- Far-side pivot of a robot's tilting wrist; the other side is carried by a reducer.
- Distances from the fork's middle plane: the cheek's inner face at 36.5 mm, its outer seat at 46, with a 43 bore between them and four M4 threads on a 51 circle.
- Bearing 6806 (30 × 42 × 7) from 27 to 34, in a tilting body whose face is at 35. Its outer ring floats, so its inner ring must be held on the axle.
- A 22 mm bush with cables passes through the axle and turns with the body.
- Radial load: up to about 220 N at rest, with the tilt axis upright and 6 kg held 270 mm out; 700 N in a hard stop. Tilt ±120°.
- It goes in from outside, after the body is in the fork. 400 a year.

The bush decides the bore: 23 mm, 0.5 clear all round. With a 30 mm bearing that leaves a wall of 3.5, so I use C45 steel, which holds a ground press seat at that thickness. Strength is no issue: 700 N at 6.5 mm from the pilot's end gives about 2 MPa.

The journal is ground to 30.016, a light press in the inner ring. A 33 mm shoulder sets the ring at 34 mm and stays clear of the outer one. A grinding wheel can't leave a sharp corner between journal and shoulder, and any radius over 0.3 left there holds the ring off the shoulder. So the journal has a relief groove at the shoulder, 1 wide and 0.2 deep, in which the wheel's edge runs out. The wall under it is still 3.3.

The pilot is 42.96 in the 43 bore and ends 0.5 inside the cheek's inner face, so it cannot touch the turning body. Behind it a flange, 62 × 5, lies on the outer seat, with four 4.5 holes for the M4.

But for the groove, all diameters step down toward the tip, so axle and bearing enter together from outside. Journal, groove, shoulder and pilot can be turned in one chucking. The journal is ground in a second one, where the pilot is first clocked true, which keeps them true to each other.

CAD program (FreeCAD, mm):

```python
"""Stub axle. z = 0 lies on the cheek's outer seat, 46 from the fork's middle plane, and z runs toward that plane."""

import math
import FreeCAD as App
import Part
from FreeCAD import Vector

CLEAR = {3: 3.4, 4: 4.5, 5: 5.5, 6: 6.6, 8: 9, 16: 18}  # ISO 273 medium, but M16 has 0.5 more
PLAY = 0.04  # off the diameter of a spigot
LEAD = 0.5  # lead-in chamfer


def polar(r, angle):
    return r * math.cos(math.radians(angle)), r * math.sin(math.radians(angle))


def ring(circle, count):
    return [polar(circle / 2, 180 / count + k * 360 / count) for k in range(count)]


AXLE_SEAT = -46
BEARING = (30, 42, 7)
JOURNAL_GRIP = 0.016
JOURNAL_RELIEF = (1, 0.2)  # groove at the shoulder, for the grinding wheel's edge: width, depth
AXLE_PILOT, AXLE_FLANGE, AXLE_BORE, AXLE_SPOTS = 43, (62, 5), 23, ring(51, 4)
HAND_HALF = 34


def half_section(points):
    """A turned profile through (radius, z)."""
    corners = [Vector(r, 0, z) for r, z in points]
    return Part.Face(Part.makePolygon(corners + corners[:1]))


AXLE_SHOULDER = -AXLE_SEAT - HAND_HALF
AXLE_PROFILE = [  # radius, z
    (AXLE_FLANGE[0] / 2, -AXLE_FLANGE[1]), (AXLE_FLANGE[0] / 2, 0), ((AXLE_PILOT - PLAY) / 2, 0), ((AXLE_PILOT - PLAY) / 2, AXLE_SHOULDER - 3.5), ((AXLE_PILOT - PLAY) / 2 - LEAD, AXLE_SHOULDER - 3),
    (BEARING[0] / 2 + 1.5, AXLE_SHOULDER - 3), (BEARING[0] / 2 + 1.5, AXLE_SHOULDER), ((BEARING[0] + JOURNAL_GRIP) / 2 - JOURNAL_RELIEF[1], AXLE_SHOULDER),
    ((BEARING[0] + JOURNAL_GRIP) / 2 - JOURNAL_RELIEF[1], AXLE_SHOULDER + JOURNAL_RELIEF[0]), ((BEARING[0] + JOURNAL_GRIP) / 2, AXLE_SHOULDER + JOURNAL_RELIEF[0]),
    ((BEARING[0] + JOURNAL_GRIP) / 2, AXLE_SHOULDER + BEARING[2] - LEAD), (BEARING[0] / 2 - LEAD, AXLE_SHOULDER + BEARING[2])]

bore, (_, back), (_, tip) = AXLE_BORE / 2, AXLE_PROFILE[0], AXLE_PROFILE[-1]
profile = half_section([(bore + 1, back), *AXLE_PROFILE, (bore, tip), (bore, back + 1)])
axle = profile.revolve(Vector(0, 0, 0), Vector(0, 0, 1), 360)
holes = [Part.makeCylinder(CLEAR[4] / 2, AXLE_FLANGE[1] + 2, Vector(x, y, back - 1)) for x, y in AXLE_SPOTS]
axle = axle.cut(holes)

result = axle
Part.show(result)
```
